A laboratory flask turns on a glass tube, and this part carries and turns that tube.

All positions run forward from the rear bearing's rear face. Two 6005 bearings (25 bore, 12 wide) sit at 0 to 12 and 24 to 36 mm. A plastic gear wheel with a 26 mm bore sits at 36 to 48 mm. The housing's front is at 53 mm, with a 36 mm opening.

The glass tube goes in from the front. Its shank is 19.9 mm and widens to 23 mm at 68.4 mm, where it rests on a 20 x 1.5 rubber ring. A lock ring with an M33 x 3 thread presses a second rubber ring, 22.6 x 3, against the part's front end at 87 mm.

The flask puts 13 N on the tube at 256 mm. Speed is 200 rpm and torque 0.85 N m. Solvent may drip on it. We build 1,500 a year.

Everything here is concentric, so it is turned from 303 stainless bar: journals first, then the nose, held on the journals.

The 20 mm bore gives the glass shank 0.1 mm of play. The last 20 mm open to 23.6 mm, and the step at 67 mm carries the tube's rubber ring. Outside, the diameters rise toward the front, so bearings and wheel all slide on from the rear. The journals are 25.01 mm. The wheel's seat is 26.08 mm, a light press in its 26 mm bore. The wheel stops against the 33 mm nose, whose front 22 mm is threaded for the lock ring. A circlip groove behind the rear bearing holds the stack.

The wall under the bearings is only 2.5 mm. The flask bends it with 13 N x 0.226 m = 2.9 N m, and 2,900 / 906 mm3 = 3.2 MPa, so the bearing and the tube can set the sizes.

The model, in FreeCAD:

```python
"""Drive shaft. z runs forward, and the rear bearing's rear face is at z = 3, so each z here is 3 mm more than the brief's position."""

import FreeCAD as App
import Part
from FreeCAD import Vector

GEAR_Z = 44
GEAR_W = 7
BEARING = (25, 47, 12)
BEARING_Z = (3, 27)
SEAT_Z = BEARING_Z[1] + BEARING[2]
SHAFT_Z, SHAFT_END, SHAFT_THREAD, SHAFT_BORE, WHEEL_BORE = -2, 90, (33, 3), 20, 26
CLIP_GROOVE, TUBE_STOP = (23.9, 1.3), 70
TUBE_NECK = 23


def half_section(points):
    """Half a section, (radius, z), ready to revolve."""
    corners = [Vector(r, 0, z) for r, z in points]
    return Part.Face(Part.makePolygon(corners + corners[:1]))


def ring(d, bore, z0, z1):
    return half_section([(bore / 2, z0), (d / 2, z0), (d / 2, z1), (bore / 2, z1)])


def revolve(face):
    turned = face.revolve(Vector(0, 0, 0), Vector(0, 0, 1), 360)
    return Part.makeSolid(turned.Shells[0])


JOURNAL_R, WHEEL_SEAT_R, NOSE_R, SHOULDER_Z = BEARING[0] / 2 + 0.005, WHEEL_BORE / 2 + 0.04, SHAFT_THREAD[0] / 2, GEAR_Z + GEAR_W
SHAFT_BACK = [(JOURNAL_R - 0.5, SHAFT_Z), (JOURNAL_R, SHAFT_Z + 1), (JOURNAL_R, SEAT_Z + 0.5), (WHEEL_SEAT_R, SEAT_Z + 2), (WHEEL_SEAT_R, SHOULDER_Z), (NOSE_R, SHOULDER_Z)]
SHAFT_FRONT = [(NOSE_R, SHAFT_END - 1.5), (NOSE_R - 1.5, SHAFT_END)]
SHAFT_MOUTH = [(TUBE_NECK / 2 + 0.3, SHAFT_END), (TUBE_NECK / 2 + 0.3, TUBE_STOP), (SHAFT_BORE / 2, TUBE_STOP)]

shaft = revolve(half_section(SHAFT_BACK + SHAFT_FRONT + SHAFT_MOUTH + [(SHAFT_BORE / 2, SHAFT_Z)]))
shaft = shaft.cut(revolve(ring(BEARING[0] + 1, CLIP_GROOVE[0], BEARING_Z[0] - CLIP_GROOVE[1], BEARING_Z[0])))

result = shaft
Part.show(result)
```
